To let air back into a vacuum oven, the user turns a needle valve through up to four turns, with 0.5 N·m to seat it, by a knob on the control panel at room temperature. The knob is held on a knurled brass bush 14 mm in diameter and 17.5 mm long, whose M4 set screw sits 6 mm from the bush's rear end and must be put in and tightened from the side; the knob of the pump valve, a black wing, has its axis 77 mm above and sweeps a radius of 26 mm. The two must not be confused by eye or by touch, and 1,500 vent knobs are needed a year.

Several full turns call for a round knob that the fingers can walk round, and this also sets it apart from the wing above. Red ABS sets it apart by eye. It is injection moulded over the brass bush, so the metal takes the set screw's thread.

At 46 mm across, 0.5 N·m needs 500 / 23 = 22 N at the rim. Eight shallow flutes, 2 mm deep, give grip. It clears the other knob's sweep by 28 mm.

The cap is 20 mm high and hollow, with 2.5 mm walls and 3° of draft inside and out, so that it cools evenly and leaves the mould. A boss about 2 mm thick surrounds the bush, and 2.5 mm of plastic covers its end. A 4.5 mm side hole, 6 mm from the rear and through the crest of a lobe, lets the M4 screw and its key pass. This hole lies across the mould's draw, so a sliding pin must form it and draw back before the knob is ejected; the pin's nose plugs the bush's thread against the ABS.

The part in CadQuery (millimetres):

```python
"""Vent knob."""

import math

import cadquery as cq

KNOB_D = 46
KNOB_H = 20
KNOB_WALL = 2.5
KNOB_BUSH_D, KNOB_BUSH_L, SET_SCREW_Z, KEY_HOLE = 14, KNOB_H - KNOB_WALL, 6, 4.5


def knob(outside):
    """A hollow cap with a boss round the bush."""
    ceiling = KNOB_BUSH_L
    cap = cq.Workplane("XY").placeSketch(outside).extrude(KNOB_H, taper=3)
    hollow = (
        cap.faces("<Z")
        .wires()
        .toPending()
        .offset2D(-KNOB_WALL)
        .extrude(ceiling, taper=3, combine=False)
    )
    boss = cq.Solid.makeCone(KNOB_BUSH_D / 2 + 2, KNOB_BUSH_D / 2 + 2.2, ceiling)
    bush = cq.Workplane("XY").circle(KNOB_BUSH_D / 2).extrude(ceiling)
    return (
        cap.faces(">Z")
        .edges()
        .fillet(2)
        .cut(hollow)
        .union(boss)
        .edges()
        .filter(lambda e: abs(e.Center().z - ceiling) < 0.1)
        .fillet(0.7)
        .cut(bush)
    )


def vent_cap():
    r = KNOB_D / 2 + 4.5
    angles = [math.radians(22.5 + 45 * i) for i in range(8)]
    lobes = (
        cq.Sketch()
        .circle(KNOB_D / 2)
        .push([(r * math.cos(a), r * math.sin(a)) for a in angles])
        .circle(6.5, mode="s")
        .reset()
        .clean()
        .vertices()
        .fillet(4)
        .reset()
    )
    return knob(lobes)


part = vent_cap()
d = KEY_HOLE

key_hole = (
    cq.Workplane("XZ", origin=(0, 0, SET_SCREW_Z)).circle(d / 2).extrude(-KNOB_D)
)

result = part.cut(key_hole)
```
